Inside a surveying telescope a lens carriage slides in a tube, and a motor-driven nut outside the tube has to push it. Design the link between them. Heights are from the sight line. The carriage has a flat at 9 mm with an M3 thread right through its wall, which is 3 mm thick there and has the light's way under it; the tube's wall ends at 12.5 mm and has a lengthwise slot 8 mm wide. The nut has a 7 mm bore, open from 13.2 mm up to a roof at 22 mm, and its lead screw runs at 26 mm. The push is 20 N at most, either way, and the lead screw's wobble must not lift or press the lens. Quantity: 3,000 a year.

What keeps wobble away from the lens is a joint that pushes along the tube but slides freely in height. A plain round post in the nut's bore does that. At 6.95 mm it has 0.05 mm of play in the 7 mm bore, and about 0.5 mm to each side of the slot.

The post is a turned stainless sleeve, 9.1 mm long, with a 3.2 mm hole for an M3 × 12 screw. It stands on the flat and ends at 18.1 mm, so 4.9 mm of it lies in the nut. The screw's head ends at 21.1 mm, still 0.9 mm under the roof. Its other end goes 2.9 mm into the carriage's 3 mm wall; the next standard length, 16 mm, would stand 3.9 mm out into the light's way.

At worst 20 N acts at the lead screw, 17 mm above the flat, and tries to tip the post with 0.34 N m. Inside its 0.3 mm lead-in the foot has a radius of 3.18 mm, so the screw must hold it down with about 107 N, which an M3 does easily.

The model, in OpenSCAD:

```openscad
// Focus arm.

$fn = 96;

LEAD_IN = 0.3;

CARRIAGE_FLAT = 9;
ARM_TOP = 18.1;
ARM_D = 6.95;
BORE_D = 3.2;

// Half the section of a tube as (radius, z), with a lead-in on every corner.
module section(outer, inner, z0, z1) {
    polygon([
        [outer / 2 - LEAD_IN, z0],
        [outer / 2, z0 + LEAD_IN],
        [outer / 2, z1 - LEAD_IN],
        [outer / 2 - LEAD_IN, z1],
        [inner / 2 + LEAD_IN, z1],
        [inner / 2, z1 - LEAD_IN],
        [inner / 2, z0 + LEAD_IN],
        [inner / 2 + LEAD_IN, z0]
    ]);
}

rotate_extrude()
    section(ARM_D, BORE_D, CARRIAGE_FLAT, ARM_TOP);
```
